A mechanical bird stands on an upright post and lies down backwards when its song ends. This block joins the post to the arbor that tips it. Origin: on the arbor's axis, abreast of the post; x along the arbor, y to the back, z up; mm.

- Arbor: 3.3 in diameter, fixed to the block. It tips through 90°.
- Post: axis at y -2.81, free to turn in the block. It is 1.97 in diameter up to z 0.95 and 2.35 above. Its clip ends at z -4.25 and its collar begins at z 2.65.
- A pinion on the post, 4.32 across and 1.9 high, is centred on z 0. It meshes with a rack inside the arbor, and is put in from the front.
- Upright, the block rests on a pin of 1 mm diameter along x, at y 1.18, z -3.86, which covers x 0.9 to 2.9.
- A bracket's face stands at x 2.9.
- A finger may push the bird forwards with 2 N, 21 above the arbor.
- 150 a year.

Two crossing axes only 2.81 apart, with a pinion on one of them, leave little metal, so the block is milled from solid C360 brass and its holes are reamed in a jig. It is 5.6 wide, 7.0 deep and 6.8 high. The width leaves 0.1 to the bracket, and the height 0.1 of shake between clip and collar.

The post has a bearing below the pinion, reamed to 2.0, and one above, reamed to 2.4. Between them a slot 2.0 high, open to the front and both sides, takes the pinion with 0.1 of play.

The arbor's hole is 3.35, with room for solder. The wall behind it is only 0.5 thick.

The lower back corner is cut off at a slope, and this face meets the stop pin. The pin's force acts 2.7 from the arbor's axis, so a forward push of 2 N puts 2 × 21 / 2.7 = 16 N on it.

The part in CadQuery (millimetres):

```python
"""Post block, drawn where it stands in the box: the brief's origin is at x 0, y -9.59, z 31.6 here."""

import cadquery as cq

PLAY = 0.05
LIFT_Z, POST_Y = 31.6, -12.4
RACK_M = 0.3
RACK_PINION = 12
RACK_SHIFT = 0.2
RACK_D = 2.5
LIFT_TUBE = 3.3
BLOCK_HALF, BLOCK_Y, BLOCK_Z, BLOCK_SLOT, BLOCK_SLOT_Y = 2.8, (-14.4, -7.4), (27.4, 34.2), 2, -10.1
BLOCK_HEEL = (-9.2, 30.4)
POST_SEAT = 2
POST_JOURNAL = 2.4

RACK_R = RACK_M * RACK_PINION / 2
RACK_OFFSET = RACK_R + RACK_M * (RACK_SHIFT - 1) + RACK_D / 2  # from the pinion's axis to the rack's
LIFT_Y = POST_Y + RACK_OFFSET
HEEL_FACE = [(BLOCK_HEEL[0], BLOCK_Z[0]), (BLOCK_Y[1], BLOCK_HEEL[1])]

(front, back), (low, high) = BLOCK_Y, BLOCK_Z

body = (
    cq.Workplane("YZ")
    .polyline([(front, low), *HEEL_FACE, (back, high), (front, high)])
    .close()
    .extrude(BLOCK_HALF, both=True)
)

post_seat = cq.Workplane("XY", origin=(0, POST_Y, low)).circle(POST_SEAT / 2).extrude(4)
post_journal = cq.Workplane("XY", origin=(0, POST_Y, LIFT_Z)).circle(POST_JOURNAL / 2).extrude(4)
lift_bore = (
    cq.Workplane("YZ", origin=(-BLOCK_HALF, LIFT_Y, LIFT_Z))
    .circle((LIFT_TUBE + PLAY) / 2)
    .extrude(6)
)
slot = (
    cq.Workplane("XY", origin=(0, -20, LIFT_Z))
    .box(6, BLOCK_SLOT_Y + 20, BLOCK_SLOT, centered=(True, False, True))
)

result = body.cut(post_seat).cut(post_journal).cut(lift_bore).cut(slot)
```
